This rail ties the two end members of a router's base together on the left and carries a drag chain beside the bed. We need 1,500 a year.

Heights are from the bench, sideways distances from the bed's left edge. The base is 535 mm long. The members' underside is at 13.175. Their ends are notched 3.175 deep up to 42.25, with an M5 thread at height 22, 6 mm from each end of the base. Rubber feet, 25 diameter and 10 high, stand under the rail; their M4 screws go up into the members 18 inward and 12.5 from each end. A foot carries about 140 N.

The chain is 24 wide and lies flat along the base, centred 15.5 outward. Its end link takes M3 screws 11 and 20 outward, 46 from the rear end. A cable clip takes an M4 screw 28 outward, 7 from the rear end. The gantry sweeps past at height 53; from 6 inward it reaches down to 19. Dry chips fall on everything.

One length has to be a tie, a foot plate and a tray, and its section is the same all along. I extrude it in 6063-T6, saw it to 535 mm and drill it in a jig. Folding this shape from sheet would need a doubled leg.

The gap between feet and members sets the thickness at 3.175 mm, which also fills the notch flush. The upright leg is 31.75 high, so it clears the notch's top by 0.5 and stays well under the gantry. The inner leg is 31.75 wide and covers the foot, whose edge lies 30.5 in.

The tray reaches 33 mm outward. The chain ends at 27.5, but the clip's M4 washer needs 32.5. A 3 mm radius stiffens the corner between tray and leg. It stops 0.5 mm short of the chain's inner edge, so the links lie flat. All holes are plain clearance holes, because the threads are in the members or in nuts below.

The part in build123d (millimetres):

```python
"""Chain tray rail. z = 0 is its underside, 10 above the bench; x = 0 is the bed's left edge, with +x inward; y = 0 is the middle of its length, with +y to the rear."""

from collections import namedtuple
from build123d import *

Thread = namedtuple("Thread", "pitch clear sink head key")
METRIC = {3: Thread(0.5, 3.4, 6.5, 5.5, 2.5), 4: Thread(0.7, 4.5, 8, 7, 3), 5: Thread(0.8, 5.5, 9.5, 8.5, 4), 6: Thread(1, 6.6, 11, 10, 5)}
LEAD_IN, SMALL_LEAD_IN = 0.5, 0.3
FOOT_H = 10
FOOT_X = 142
FOOT_Y = 12.5
RAIL, RAIL_T, RAIL_SCREW_Y, RAIL_SCREW_Z = 31.75, 3.175, 6, 22
BED_W = 320
BED_L = 530
BED_FRONT = -262
MEMBER_LIP = 5
TRAY_W, TRAY_R = 33, 3
BASE_FRONT, BASE_REAR = BED_FRONT - MEMBER_LIP, BED_FRONT + BED_L
BASE_L = BASE_REAR - BASE_FRONT
LINK_P = 20
CHAIN_SCREW_PITCH = 9
TRAY_CLIP_AT = (-188, 261)
Y_CHAIN_X = -175.5
Y_CHAIN_START = 232
WAY = {"+X": (1, 0, 0), "-X": (-1, 0, 0), "+Y": (0, 1, 0), "-Y": (0, -1, 0), "+Z": (0, 0, 1), "-Z": (0, 0, -1)}
BOTH = (-1, 1)
DOWN = (Align.CENTER, Align.CENTER, Align.MAX)
Holes = namedtuple("Holes", "kind d face points depth through sink", defaults=(True, 0))


def clearance(thread, face, points, depth, sink=0):
    return Holes("clear", thread, face, points, depth, True, sink)


def core_depth(holes):
    """A blind thread is drilled two pitches deeper than it is tapped."""
    return holes.depth + 2 * METRIC[holes.d].pitch


def mouths(holes, lift=0):
    return [Plane(p, z_dir=WAY[holes.face]).offset(lift).location for p in holes.points]


def cut_holes(table):
    """Cuts the patterns into the part that is being built."""
    for h in table.values():
        with Locations(*mouths(h)):
            Cylinder((METRIC[h.d].clear if h.kind == "clear" else h.d) / 2, h.depth, align=DOWN, mode=Mode.SUBTRACT)
            if h.sink:
                Cylinder(METRIC[h.d].sink / 2, h.sink, align=DOWN, mode=Mode.SUBTRACT)
            if h.kind == "tap" and not h.through:
                Cylinder((h.d - METRIC[h.d].pitch) / 2, core_depth(h), align=DOWN, mode=Mode.SUBTRACT)
            if lead := {"seat": LEAD_IN, "dowel": SMALL_LEAD_IN}.get(h.kind):
                Cone(h.d / 2, h.d / 2 + lead, lead, align=DOWN, mode=Mode.SUBTRACT)


def outline(points, mode=Mode.ADD):
    """A polygon in the sketch that is being built, whichever way round its corners run."""
    area = sum(a[0] * b[1] - a[1] * b[0] for a, b in zip(points, [*points[1:], points[0]]))
    return Polygon(*(points if area > 0 else points[::-1]), align=None, mode=mode)


def span(u0, u1, v0, v1, mode=Mode.ADD):
    return outline([(u0, v0), (u1, v0), (u1, v1), (u0, v1)], mode)


CHAIN_HOLES = [(LINK_P / 2, side * CHAIN_SCREW_PITCH / 2) for side in BOTH]  # along and across an end link
RAIL_HOLES = {
    "members": clearance(5, "-X", [(0, s * (BASE_L / 2 - RAIL_SCREW_Y), RAIL_SCREW_Z - FOOT_H) for s in BOTH], RAIL_T),
    "feet": clearance(4, "-Z", [(BED_W / 2 - FOOT_X, s * (BASE_L / 2 - FOOT_Y), 0) for s in BOTH], RAIL_T),
}
BASE_MID = (BASE_FRONT + BASE_REAR) / 2
TRAY_HOLES = {
    **RAIL_HOLES,
    "chain": clearance(3, "+Z", [(Y_CHAIN_X + BED_W / 2 + v, Y_CHAIN_START - u - BASE_MID, RAIL_T) for u, v in CHAIN_HOLES], RAIL_T),
    "clip": clearance(4, "+Z", [(TRAY_CLIP_AT[0] + BED_W / 2, TRAY_CLIP_AT[1] - BASE_MID, RAIL_T)], RAIL_T),
}


def tray_rail_section():
    """The left rail carries the drag chain's tray."""
    with BuildSketch(Plane.XZ) as section:
        span(-TRAY_W, RAIL, 0, RAIL_T)
        span(0, RAIL_T, 0, RAIL)
        fillet(section.vertices().sort_by_distance((0, RAIL_T, 0))[0], TRAY_R)
    return section.sketch


with BuildPart() as rail:
    extrude(tray_rail_section(), BASE_L / 2, both=True)
    cut_holes(TRAY_HOLES)

result = rail.part
```
